Background: a drone's satellite receiver contains a compass, so it must stand clear of the power leads and keep its heading. This part joins the receiver's tray to a folding joint below.

Measured up the mast from the centre of the lower socket's floor:
- Lower socket: bore 7.08 at the floor, slightly wider at its mouth at 13.
- Upper socket: same bore, mouth at 103, centre of floor at 115.
- Both floors slant by 30° and are parallel; the part must use them to fix the heading.
- The receiver's centre is at 125, and a side knock there may reach 20 N.
- The receiver's lead runs outside.
- Needed: 6,000 a year, for outdoor use.

Two sockets in line ask for a straight tube, 7 mm outside, which leaves a thin gap for adhesive.

The knock bends it most where it leaves the lower socket: 20 N x 112 mm = 2.2 N m. With a 1 mm wall the section modulus is 24.9 mm³, so the stress is 90 MPa. 6061-T6 yields near 276, and being non-magnetic it leaves the compass alone.

A square-cut tube could be glued in at any angle. Here both ends are sawn at 30°, parallel to each other and 115 mm apart on the axis. Each end sits fully on its slanted floor in one position only, so the heading is set without a jig or a key. One saw setting makes both cuts, and no other machining is needed.

CAD program (FreeCAD, mm):

```python
"""Mast tube."""

import math
import FreeCAD as App
import Part
from FreeCAD import Vector

TUBE_WALL = 1
MAST_D = 7
MAST_SEAT = 11
TRAY_Z = 128
MAST_MITRE = 30
TRAY_SEAT = -2


def tube(d, wall, length):
    outer = Part.makeCylinder(d / 2, length)
    if wall:
        return outer.cut(Part.makeCylinder(d / 2 - wall, length))
    return outer


def mitre(z):
    """The slanted line, seen from the side, in which a mast's tube ends."""
    rise = MAST_D * math.tan(math.radians(MAST_MITRE))
    return [Vector(-MAST_D, -MAST_D, z - rise), Vector(MAST_D, -MAST_D, z + rise)]


MAST_LONG = TRAY_Z + TRAY_SEAT - MAST_SEAT

mast = tube(MAST_D, TUBE_WALL, MAST_LONG + 2 * MAST_D)
mast.translate(Vector(0, 0, -MAST_D))

low = mitre(0)
high = mitre(MAST_LONG)
side = Part.Face(Part.makePolygon(low + high[::-1] + low[:1]))
between = side.extrude(Vector(0, 2 * MAST_D, 0))

result = mast.common(between)
Part.show(result)
```
